- The beam between shoulder and elbow of a fast, light spraying arm.
- Distances run from the shoulder axis; the elbow axis is at 470 mm.
- Each end takes a metal tongue, 31.4 wide × 16.4 high × 32 mm long, with slightly rounded corners. The shoulders of the tongues are at 66 and 452 mm.
- The arm swings up and down in a cover slot 44 mm wide.
- Load: 15 N m peak at the shoulder, which is 32 N at the elbow, reversing at every move.
- It should bend no more than about 2 mm at the elbow under that load.
- Hoses and leads are tied along it. Spray mist and sun.
- 72 a year, plus spares after collisions.

This piece is replaced after collisions, so it should be cheap: a length of stock tube, sawn square at 386 mm, with no holes. The fittings at both ends are bonded in.

Tube of 35 × 20 × 1.5 mm in 6063-T6 is 32 × 17 mm inside. That leaves 0.3 mm around each tongue for epoxy and passes the cover's slot with 4.5 mm on either side.

Stiffness settles the section. Its second moment is about 10 200 mm⁴, so 32 N at the elbow, 404 mm from the root, bends it by 32 × 404³ / (3 × 69 000 × 10 200) = 1.0 mm. The stress at the root is only 13 MPa, so fatigue is no concern. The tube weighs 0.16 kg, which keeps the load on the motor small. Leaving out cross holes also keeps water out of the tube.

The part in build123d (millimetres):

```python
"""Upper arm."""

from build123d import *

UPPER_L = 470
ARM_W, ARM_H, ARM_WALL, ARM_START, ARM_SHORT = 35, 20, 1.5, 66, 18


def box_section(w, h, wall, corner=0, plane=Plane.XY):
    with BuildSketch(plane) as section:
        RectangleRounded(w, h, corner) if corner else Rectangle(w, h)
        Rectangle(w - 2 * wall, h - 2 * wall, mode=Mode.SUBTRACT)
    return section.sketch


with BuildPart() as arm:
    extrude(box_section(ARM_W, ARM_H, ARM_WALL, plane=Plane.YZ.offset(ARM_START)), UPPER_L - ARM_SHORT - ARM_START)

result = arm.part
```
